Each door of a wall cabinet turns at the top on a fixed pin; this is that pin. The door's weight rests on its lower hinge.

Heights count from the upper face of the door's top flange:
- The flange is 1.5 mm thick with a 2.5 mm steel plate under it, both with 6.6 mm holes. The pin is fixed there for good.
- The frame's rail lies 3 mm above the flange and is 1.5 mm thick, also with a 6.6 mm hole, which gets painted.
- To unhang the door, it is tilted and lowered by 6 mm; the pin must then be out of the rail.
- Sideways force from the rail when an open door is forced: up to 450 N.
- Two a cabinet, 2,000 a year.

Permanent fixing in steel sheet means welding, so the pin is turned from S235 rather than from free-cutting steel, which welds badly.

A spigot, 6.3 across and 4 long, fills both holes and is plug-welded from below. A collar of 10 × 1.5 sits on the flange and sets the height; it stays 1.5 mm clear of the rail.

The journal is 6 mm, which leaves play for paint. It ends 7.5 above the flange: 3 mm past the rail, yet 1.5 mm below it once the door is lowered by 6. A 0.5 mm chamfer helps it find the hole.

The rail presses 3.75 mm above the flange, so the spigot's root sees 450 × 3.75 / 24.5 = 69 MPa, far below yield. The thin flange is the weaker partner, and the plate under it is needed.

Collar, journal and spigot are turned in one set-up.

The model, in OpenSCAD:

```openscad
// Pivot pin.

$fn = 96;

T = 1.5;
THICK = 2.5;
PIN_D = 6;
// upper pivot pin
COLLAR_D = 10;
COLLAR_H = 1.5;
JOURNAL = 6;
SPIGOT_D = 6.3;
CHAMFER = 1;

module pivot_pin() {
    top = COLLAR_H + JOURNAL;
    c = CHAMFER / 2;

    rotate_extrude()
        polygon([
            [0, -(T + THICK)],
            [SPIGOT_D / 2, -(T + THICK)],
            [SPIGOT_D / 2, 0],
            [COLLAR_D / 2, 0],
            [COLLAR_D / 2, COLLAR_H],
            [PIN_D / 2, COLLAR_H],
            [PIN_D / 2, top - c],
            [PIN_D / 2 - c, top],
            [0, top]
        ]);
}

pivot_pin();
```
